This part carries a slurry pump and its motor behind a blasting cabinet, 200 a year, in splashes of water. Positions are x, y in mm from the pump's axis, y away from the cabinet, whose back wall is at y −145.

Below, it bolts to a tank flange with M8 at (±163, −115) and (±163, −15), and stands on two 30 mm square legs at (125, 215) and (300, 21). The pump, 21 kg and Ø250 at its lower end, goes down through it and is held from above by M8 at (±124, −122), (−124, 144) and (45, 144). A 22 kg flange motor hangs below at (229, 132): spigot Ø130, four M10 on Ø165. It must slide 15 toward the pump and 10 away, along a line 30° from x. Its bolt heads press on a 4 mm steel slide plate, which lies on the deck and moves with the motor. A belt guard, 408 × 338 about (120, 66), sits on top with M6 at (210, −92), (305, −92), (−40, 224) and (305, 224). Cable clips need M6 at (−180, 187) and (−48, 187), an earth wire M4 at (295, −30).

Everything here lies in one plane, so a flat plate does the job: 6 mm S235, laser-cut, with the legs welded under it and the whole powder-coated. The threads and the earth spot are masked.

The outline is 525 × 379. Its front edge stays 1 mm off the back wall, its right and rear edges carry the whole guard flange, and its left edge reaches past the cable clip at x −180.

The pump hole is Ø256, 3 mm clear all round the pump's lower end. The motor gets five parallel slots at 30°: one 131 wide for the spigot and four 11 wide for the bolts, each with 25 mm of travel. Two of the four open into the wide one, and there the slide plate bridges the gap, which a washer alone would not. They guide the motor while the belts are tightened.

Pump, guard and clips screw into tapped holes, so nobody has to hold a nut under the deck when the pump comes out. M8 in 6 mm gives nearly five turns. The tank bolts pass through Ø9 holes.

The part in CadQuery (millimetres):

```python
"""Pump deck."""

import math
import cadquery as cq


def sin(a):
    return math.sin(math.radians(a))


def cos(a):
    return math.cos(math.radians(a))


DEPTH = 860
PUMP_Y = 1005
DECK_T = 6
WELL_BOLTS = [(x, y) for x in (-163, 163) for y in (890, 990)]
PUMP_HOLE = 256
PUMP_PLATE_BOLTS = [(-124, -122), (124, -122), (-124, 144), (45, 144)]
PULLEY_D = 100
BELT_LENGTH = 843  # A32, on the pitch line
BELT_CENTRES = (BELT_LENGTH - math.pi * PULLEY_D) / 2
BELT_ANGLE, BELT_SLACK, BELT_TAKE_UP = 30, 15, 10  # the motor slides in to let the belts over the rims, and out to tighten them
MOTOR_X = BELT_CENTRES * math.cos(math.radians(BELT_ANGLE))
MOTOR_Y = PUMP_Y + BELT_CENTRES * math.sin(math.radians(BELT_ANGLE))
MOTOR_BOLTS = 165
MOTOR_SPIGOT = 130
DECK_LEFT = -200
DECK_W = 525
DECK_REAR = 1240
DECK_EARTH = (295, 975)  # M4, on a spot that is kept bare
GUARD_X = 120
GUARD_Y = 1071
GUARD_HOLES = [(90, -158), (185, -158), (-160, 158), (185, 158)]  # from the guard's middle, all clear of the tank flange
CABLE_CLIP_X = (-180, -48)
CABLE_CLIP_Y = 1176
CABLE_CLIP_REACH = 16
CLEAR = {4: 4.5, 5: 5.5, 6: 6.6, 8: 9, 10: 11}


def ring(diameter, count, start=45):
    """Holes on a circle."""
    return [(diameter / 2 * cos(start + k * 360 / count), diameter / 2 * sin(start + k * 360 / count)) for k in range(count)]


GUARD_SCREWS = [(GUARD_X + x, GUARD_Y + y) for x, y in GUARD_HOLES]
CLIP_SCREWS = [(x, CABLE_CLIP_Y + CABLE_CLIP_REACH) for x in CABLE_CLIP_X]


def step_from(point, length, angle):
    return (point[0] + length * cos(angle), point[1] + length * sin(angle))


motor = step_from((MOTOR_X, MOTOR_Y - PUMP_Y), (BELT_TAKE_UP - BELT_SLACK) / 2, BELT_ANGLE)
slide = BELT_SLACK + BELT_TAKE_UP

deck = (
    cq.Workplane("XY", origin=(DECK_LEFT, DEPTH + 1 - PUMP_Y, 0))
    .box(DECK_W, DECK_REAR - DEPTH - 1, DECK_T, centered=False)
    .edges("|Z")
    .fillet(12)
    .faces(">Z")
    .workplane(origin=(0, 0, 0))
    .hole(PUMP_HOLE)
    .pushPoints([(x, y - PUMP_Y) for x, y in WELL_BOLTS])
    .hole(CLEAR[8])
    .pushPoints(PUMP_PLATE_BOLTS)
    .hole(8)  # M8
    .pushPoints([(x, y - PUMP_Y) for x, y in GUARD_SCREWS + CLIP_SCREWS])
    .hole(6)  # M6
    .pushPoints([(DECK_EARTH[0], DECK_EARTH[1] - PUMP_Y)])
    .hole(4)  # M4
    # IEC 90 B5, slotted to tighten the belts
    .pushPoints([motor])
    .slot2D(slide + MOTOR_SPIGOT + 1, MOTOR_SPIGOT + 1, BELT_ANGLE)
    .cutThruAll()
    .pushPoints([(motor[0] + x, motor[1] + y) for x, y in ring(MOTOR_BOLTS, 4)])
    .slot2D(slide + CLEAR[10], CLEAR[10], BELT_ANGLE)
    .cutThruAll()
)

result = deck
```
